One of two side plates that carry a robot finger's tip on its last joint, this is the one on the undriven side, where the finger's 1.1 mm cable comes out on the joint axis and has to reach the tip unseen. Sizes count from that axis and from the finger's middle plane: a free-turning disc of 16 mm has its face 14.05 mm out, with a 6 mm cable bush in its middle that stands 0.1 mm proud, four M1.6 threads on a 12 mm circle, two of them in line with the finger, and 2 mm reamed holes 3.8 mm back toward the hand and 3.8 mm to either side, and the tip's base has a flat 12.6 mm out, from 14 to 18.7 mm beyond the axis, with M1.6 threads at 16.2 mm, 5.9 mm to either side, and between them a 4.4 mm wide opening for the cable, from 15 mm upward. The previous link's plate lies in the same layer and ends 10.3 mm short of the axis, the joint turns from 13° back to 93° forward, and the tip is pressed with up to 17 N, 55 mm beyond the axis; 300 a year.

The cable decides the thickness. It needs a channel between disc and skin, so the plate is 3.65 mm thick, with a channel 6.2 mm wide from the axis up to the tip and 0.7 mm of wall left outside it.

A 16 mm recess centres the plate on the disc. Two pegs fix its angle, and three screws clamp it over 0.9 mm of metal. Two more screws hold the tip's base. All heads lie sunk, so nothing catches.

The lower end has to swing past the previous plate. Its front corner has a radius of 8.7 mm, nearly centred on the axis, and the front stays 1.4 mm clear through the whole forward bend. The rear corner only comes down by 13°, so a 2 mm radius is enough, and leaves about 0.15 mm. The front edge is waisted between disc and tip.

It is milled from both sides. 7075 keeps the thin seats and the 2 mm pegs strong.

The model, in OpenSCAD:

```openscad
// Tip cheek right.

$fn = 96;
EPS = 0.01;

CLEAR = 1.8;                               // M1.6
HEAD_BORE = 3.6;                           // takes an ISO 7045 M1.6 head, wherever the shank stands in its hole
LEAD_IN = 0.3;
FACE = 12.25;
HORN_D = 16;
HORN_OUT = 14.05;
HORN_PCD = 12;
HORN_PEG_D = 2;                            // the plate's two pegs stand in reamed holes of the disc, here called horn, and take the torque off the screws
HORN_PEG_R = 5.4;
PAIR_SLIP = 0.04;                          // of two pegs that stand in two round holes: it takes up the scatter of their distance

HORN_PEGS = [for (angle = [135, 225]) HORN_PEG_R * [cos(angle), sin(angle)]];
PLATE_OUT = 16.25;
CHEEK_IN = 12.6;
CHEEK_END = 8.8;
PLATE_SEAT = 13.25;                        // the heads of the tip's screws bear 0.35 beyond this
CHEEK_SEAT = 14.95;                        // those of the disc's screws bear here
CHANNEL_W = 6.2;                           // harness channel in the cheeks
CHANNEL_FLOOR = 15.55;
HORN_HOLES = [[HORN_PCD / 2, 0], [-HORN_PCD / 2, 0], [0, -HORN_PCD / 2]];
TIP_AT = 14;
TIP_BASE_H = 4.7;
TIP_HOLE_Y = 5.9;
TIP_HOLE_Z = 2.2;

TOP = TIP_AT + TIP_BASE_H;
TIP_HOLES = [for (y = [TIP_HOLE_Y, -TIP_HOLE_Y]) [y, TIP_AT + TIP_HOLE_Z]];

function unit(v) = v / norm(v);

// Points of the arc that rounds corner p between its neighbours a and b.
function arc(a, p, b, r) =
    let (
        u = unit(a - p),
        v = unit(b - p),
        half = acos(u * v) / 2,
        centre = p + unit(u + v) * r / sin(half),
        start = p + u * r / tan(half) - centre,
        from = atan2(start[1], start[0]),
        sweep = (180 - 2 * half) * sign(cross(p - a, b - p)),
        steps = ceil($fn * abs(sweep) / 360)
    )
    [for (i = [0:steps]) centre + r * [cos(from + sweep * i / steps), sin(from + sweep * i / steps)]];

function xy(c) = [c[0], c[1]];

// Across the hinge: a sketch has the link's Y and Z.
module side(x) {
    translate([x, 0, 0]) rotate([90, 0, 90]) children();
}

module span(x0, x1, y0, y1, radius) {
    translate([x0 + radius, y0 + radius])
        offset(r = radius)
            square([x1 - x0 - 2 * radius, y1 - y0 - 2 * radius]);
}

// A polygon of [x, y, radius]; a corner with a radius is rounded.
module outline(corners) {
    n = len(corners);
    polygon([
        for (i = [0:n - 1])
            let (c = corners[i])
            each c[2] > 0
                ? arc(xy(corners[(i + n - 1) % n]), xy(c), xy(corners[(i + 1) % n]), c[2])
                : [xy(c)]
    ]);
}

// Cutter for a flat-bottomed seat that goes up from z = 0, with its lead-in.
module bore(d, depth, lead = LEAD_IN) {
    rotate_extrude()
        polygon([[0, -EPS], [d / 2 + lead, -EPS], [d / 2 + lead, 0], [d / 2, lead], [d / 2, depth], [0, depth]]);
}

// A pilot that stands up from z = 0.
module peg(length, d, play = PAIR_SLIP) {
    r = (d - play) / 2;
    rotate_extrude()
        polygon([[0, -EPS], [r, -EPS], [r, length - LEAD_IN], [r - LEAD_IN, length], [0, length]]);
}

// Cutter for M1.6 screws along X, whose heads bear at x = seat.
module screw_holes(centres, seat) {
    for (centre = centres) {
        side(FACE) translate(centre) cylinder(d = CLEAR, h = PLATE_OUT - FACE + EPS);
        side(seat) translate(centre) cylinder(d = HEAD_BORE, h = PLATE_OUT - seat + EPS);
    }
}

// A cheek's two pegs; the horn's X points along the cheek's Z.
module horn_pegs() {
    for (p = HORN_PEGS)
        side(HORN_OUT)
            translate([p[1], p[0], 0])
                mirror([0, 0, 1])
                    peg(HORN_OUT - CHEEK_IN, HORN_PEG_D);
}

// Cutter for a cheek's inner face: the horn's recess, and the harness channel as far as z = reach.
module horn_seat(reach) {
    side(CHEEK_IN) bore(HORN_D, HORN_OUT - CHEEK_IN);
    side(FACE)
        linear_extrude(CHANNEL_FLOOR - FACE)
            span(-CHANNEL_W / 2, CHANNEL_W / 2, -CHANNEL_W / 2, reach, CHANNEL_W / 2 - 0.1);
}

module tip_cheek() {
    difference() {
        union() {
            difference() {
                side(CHEEK_IN)
                    linear_extrude(PLATE_OUT - CHEEK_IN)
                        outline([
                            [-CHEEK_END, TOP, 0],
                            [CHEEK_END - 0.5, TOP, 0],
                            [CHEEK_END - 0.5, 13.5, 0],
                            [6.7, 11.5, 3],
                            [6.7, 6, 3],
                            [CHEEK_END, 3, 3],
                            [CHEEK_END, -CHEEK_END, CHEEK_END - 0.1],
                            [-CHEEK_END, -CHEEK_END, 2]
                        ]);
                horn_seat(TOP - 0.8);
            }
            horn_pegs();
        }
        screw_holes(HORN_HOLES, CHEEK_SEAT);
        screw_holes(TIP_HOLES, PLATE_SEAT + 0.35);
    }
}

tip_cheek();
```
